This shaft lies across a robot's body and carries the shoulder's drive from one side to the other. All distances are from its middle.
- It turns in a 12 mm bush at each end. The bush flanges face inward at 95 mm, and the bushes end at 102.
- A gear at each end, bore 12, reaches from 76 to 94.9 mm. Keys are 4 × 4 × 16, DIN 6885 A, and both gears' keyways are cut under a tooth.
- The gears must stay in step: 9 N·m passes from one to the other at peak.
- A third gear turns freely on the shaft, on bushes of 15 mm bore. With their flanges it fills 34 to 53 mm on the far side, and it needs about 0.1 mm of play at each end. Its teeth are centred at 40 mm, and there it presses sideways with up to 720 N.
- A loose sleeve of 15.1 mm bore fills the space between that gear and the far end gear.
- 300 a year.

Bending by the free gear governs. A plain 12 mm shaft on bushes 197 mm apart would sag by 720 × 58.5² × 138.5² / (3EI × 197) ≈ 0.37 mm, too much for fine teeth. So the diameter steps up as far as each neighbour allows: 12 mm at the ends, 15 under the free gear and the sleeve, and 18 over the rest. The sag falls to about 0.11 mm by estimate. 

The thick middle also keeps the gears in step, with a twist of about 0.2° at 9 N·m.

The steps locate everything, so there are no clip grooves. Each end gear seats on a shoulder at 76 mm, and the free gear runs against one at 33.9.

C45 is turned, and both keyways are milled in one set-up so that they line up. The journals are ground.

The model, in OpenSCAD:

```openscad
// Cross shaft.

$fn = 96;
eps = 0.01;

SIDES = [1, -1];
PLATE = 4;  // thickness of the robot's plates
BODY_IN = 96;
UPPER_IN = 69;
BODY_OUT = BODY_IN + PLATE;
UPPER_OUT = UPPER_IN + PLATE;
SHAFT_PLAY = 0.03;
END_PLAY = 0.1;
CROSS_D = 12;  // the free gear bends it about 0.11 at 720 N
IDLER_SEAT = 15;
CROSS_MIDDLE_D = 18;
CROSS_HALF = BODY_OUT + 2;
KEY_W = 4;
KEY_L = 16;
KEYWAY_DEPTH = 2.5;
GEAR_GAP = 3;  // from the upper arm to the teeth
GEAR_X = UPPER_OUT + GEAR_GAP;  // inner faces of the teeth
ELBOW_GEAR_X = -35;
BUSH_WALL = 1;
KEY_X = GEAR_X + 9.5;
IDLER_STOP = ELBOW_GEAR_X + BUSH_WALL + END_PLAY;
EDGE = 0.5;  // chamfer on every edge that stands out


module half_section() {
    end_r = (CROSS_D - SHAFT_PLAY) / 2;
    idler_r = (IDLER_SEAT - SHAFT_PLAY) / 2;
    middle_r = CROSS_MIDDLE_D / 2;
    polygon([
        [0, -CROSS_HALF],
        [end_r - EDGE, -CROSS_HALF],
        [end_r, -CROSS_HALF + EDGE],
        [end_r, -GEAR_X],
        [idler_r - EDGE, -GEAR_X],
        [idler_r, -GEAR_X + EDGE],
        [idler_r, IDLER_STOP],
        [middle_r - EDGE, IDLER_STOP],
        [middle_r, IDLER_STOP + EDGE],
        [middle_r, GEAR_X - EDGE],
        [middle_r - EDGE, GEAR_X],
        [end_r, GEAR_X],
        [end_r, CROSS_HALF - EDGE],
        [end_r - EDGE, CROSS_HALF],
        [0, CROSS_HALF]
    ]);
}


module keyway() {
    rotate([90, 0, 90])
        linear_extrude(KEYWAY_DEPTH + eps)
            hull()
                for (side = SIDES)
                    translate([0, side * (KEY_L - KEY_W) / 2])
                        circle(d = KEY_W);
}


difference() {
    rotate_extrude() half_section();
    // both keyways in one line
    for (side = SIDES)
        translate([CROSS_D / 2 - KEYWAY_DEPTH, 0, side * KEY_X])
            keyway();
}
```
